Design the piece that joins a drone's rotor motor to its arm and roofs over the speed controller. Datum: where the rotor axis (z, up) meets the arm's axis; the arm comes from -x.

- Arm: 35 mm tube ending at x = -70, with a vertical 3.4 mm hole at x = -93. The controller's leads come through the tube.
- Motor: 50 mm flange, seated at z = 21, with four M3 threads on a 20 mm radius at 45 degrees. A 15 mm shaft washer turns just below its centre. The lower bearing's spring, 19.4 to 23.6 mm across, stands on this part at z = 21. The 92 mm bell starts at z = 24.
- Phase leads: a 13 mm plug passes up to the windings at x = 34.5. A grommet for a 14 mm hole in a 3 mm panel then guards the leads.
- Cover: joint at z = -7, four M3 screws on a 40.5 mm radius at 45 degrees. Its dish, 91.6 mm across, hangs from the joint down to z = -20.5, and the neck must stay clear of it. Controller and plugs need 70 mm across, up to z = 16.

Thrust is 147 N at most, torque 5 N m. It flies in spray. 8,000 a year.

A thin cup with a tubular neck, 8,000 times a year, is a die casting. I use A380 with one slide for the neck's bore, and powder coat it against spray.

The cup is 92 mm across, with walls that draft from 1.4 mm at the rim to 1.8 mm at the top, and a 3 mm roof. Its ceiling at z = 19 clears the controller's plugs. Four ribs inside carry the cover's threads. An 18 mm hole clears the shaft's washer but seats the spring, and a 14 mm one passes the phase plug.

The neck grips the last 40 mm of the tube. Thrust acts 90 mm from the middle of that grip, so 13 N m becomes a couple of about 0.5 kN over two thirds of its length. A slit down one side and two M4 screws close the neck on the tube, and an M3 screw through the tube's hole keys it.

Only the fits are machined: a 1 mm deep motor seat, the 35.1 mm tube bore, the slit and the screw holes.

The model, in CadQuery:

```python
"""Motor mount."""

import math
import cadquery as cq

DIAGONAL = 1300
CLEAR = {3: 3.4, 4: 4.5, 5: 5.5}  # ISO 273 clearance holes
OUTER_D = 35
OUTER_L = 230
OUTER_START = 350
LEAD_IN = 0.5
MOTOR_D, MOUNT_WALL, MOUNT_RIM_Z, MOUNT_TOP, MOUNT_CEILING = 92, 1.6, -7, 22, 19
NECK_D, NECK_END, NECK_BORE = 39.4, -110, OUTER_D + 0.1
TUBE_END = OUTER_START + OUTER_L - DIAGONAL / 2
PINCH_XS, PINCH_Y, PINCH_Z = (-102, -84), 23, 8
SLIT_W, SLIT_SAW_D, SLIT_SAW_AT = 1.5, 40, (-80, 35)
KEY_SCREW_X, KEY_SCREW_Z = -93, 21
COVER_Z = -20.5
COVER_SCREW_R = 40.5
CARRIER_D = 50
CARRIER_Z = 21
CARRIER_SCREW_R = 20
DECK_HOLE_D = 18
PHASE_HOLE_X, PHASE_HOLE_D = 34.5, 14  # the phase plug passes it

X = cq.Vector(1, 0, 0)
Z = cq.Vector(0, 0, 1)


def turned(points):
    """Revolves (r, z) points about Z."""
    return cq.Workplane("XZ").polyline(points).close().revolve(360, (0, 0, 0), (0, 1, 0))


def turned_x(points):
    """Revolves (x, r) points about X."""
    body = cq.Workplane("XY").polyline(points).close().revolve(360, (0, 0, 0), (1, 0, 0))
    return body.rotate((0, 0, 0), (1, 0, 0), 40)


def boss(start, way, d, length, taper=0):
    return cq.Workplane(cq.Plane(start, normal=way)).circle(d / 2).extrude(length, taper=taper)


def lead_in(mouth, inward, d):
    """The chamfer at the mouth of a bore."""
    return boss(mouth, inward, d + 2 * LEAD_IN, 2 * LEAD_IN, taper=45)


def screw_holes(radius, z, d, length):
    """Four holes round Z, from z upwards."""
    return (
        cq.Workplane("XY", origin=(0, 0, z))
        .polarArray(radius, 45, 360, 4)
        .circle(d / 2)
        .extrude(length)
    )


NECK_CORE = [(NECK_END, 0), (NECK_END, OUTER_D / 2 - 0.3), (-36, OUTER_D / 2 - 1.2), (-36, 0)]


def mount_room():
    """The cup's hollow, between four ribs for the cover's screws."""
    r = MOTOR_D / 2 - MOUNT_WALL
    ribs = (
        cq.Workplane("XY", origin=(0, 0, MOUNT_RIM_Z))
        .polarArray(COVER_SCREW_R + 5, 45, 360, 4)
        .slot2D(10 + 6.4, 6.4)
        .extrude(MOUNT_TOP - MOUNT_RIM_Z, taper=-1.2)
    )
    return (
        turned([
            (0, COVER_Z - 1),
            (MOTOR_D / 2 + 0.3, COVER_Z - 1),
            (MOTOR_D / 2, MOUNT_RIM_Z),
            (r, MOUNT_RIM_Z),
            (r - 0.6, MOUNT_CEILING),
            (0, MOUNT_CEILING),
        ])
        .cut(ribs)
        .edges()
        .filter(lambda edge: edge.BoundingBox().zlen > 20 and edge.Center().Length > r - 1)
        .fillet(1.5)
        .edges(">Z")
        .fillet(1)
    )


machined = True

r = MOTOR_D / 2
cup = turned([
    (0, MOUNT_RIM_Z),
    (r - 0.2, MOUNT_RIM_Z),
    (r, 0),
    (r - 0.4, MOUNT_TOP - 1),
    (r - 1.4, MOUNT_TOP),
    (0, MOUNT_TOP),
])
neck = turned_x([(NECK_END, 0), (NECK_END, NECK_D / 2), (-30, NECK_D / 2), (-30, 0)])
pinch_lugs = (
    cq.Workplane("XY")
    .pushPoints([(x, PINCH_Y - 4) for x in PINCH_XS])
    .slot2D(8 + 8.5, 8.5, 90)
    .extrude(PINCH_Z, both=True, taper=2)
)
gate_pad = (
    cq.Workplane(cq.Plane((r + 0.1, 0, 0), (0, 1, 0), (-1, 0, 0)))
    .sketch()
    .rect(10, 6)
    .vertices()
    .fillet(1)
    .finalize()
    .extrude(1.5, taper=-10)
)
mount = (
    cup.union(neck)
    .union(pinch_lugs)
    .union(boss((KEY_SCREW_X, 0, KEY_SCREW_Z), -Z, 8, 4, taper=-10))
    .union(gate_pad)
    .cut(mount_room())
    .cut(turned_x(NECK_CORE))
    .cut(boss((0, 0, MOUNT_TOP), -Z, DECK_HOLE_D, 5, taper=3))
    .cut(boss((PHASE_HOLE_X, 0, MOUNT_TOP), -Z, PHASE_HOLE_D, 5, taper=3))
)

if machined:
    slit = (
        cq.Workplane("XY", origin=(0, 0, -SLIT_W / 2))
        .center(SLIT_SAW_AT[0] - SLIT_SAW_D / 2, SLIT_SAW_AT[1])
        .slot2D(2 * SLIT_SAW_D, SLIT_SAW_D)
        .extrude(SLIT_W)
    )
    mount = (
        mount.cut(boss((0, 0, CARRIER_Z), Z, CARRIER_D + 0.05, 2))
        .cut(boss((TUBE_END, 0, 0), -X, NECK_BORE, TUBE_END - NECK_END))
        .cut(lead_in((NECK_END, 0, 0), X, NECK_BORE))
        .cut(slit)
    )
    for x in PINCH_XS:
        mount = mount.cut(boss((x, PINCH_Y, 0), Z, CLEAR[4], PINCH_Z))
        mount = mount.cut(boss((x, PINCH_Y, 0), -Z, 4, PINCH_Z))
    mount = (
        mount.cut(boss((KEY_SCREW_X, 0, 0), Z, 3, MOUNT_TOP))
        .cut(screw_holes(CARRIER_SCREW_R, MOUNT_TOP - 6, CLEAR[3], 12))
        .cut(screw_holes(COVER_SCREW_R, MOUNT_RIM_Z, 3, 7.5))
        .cut(screw_holes(COVER_SCREW_R, MOUNT_RIM_Z, 2.5, 9))
    )

result = mount
```
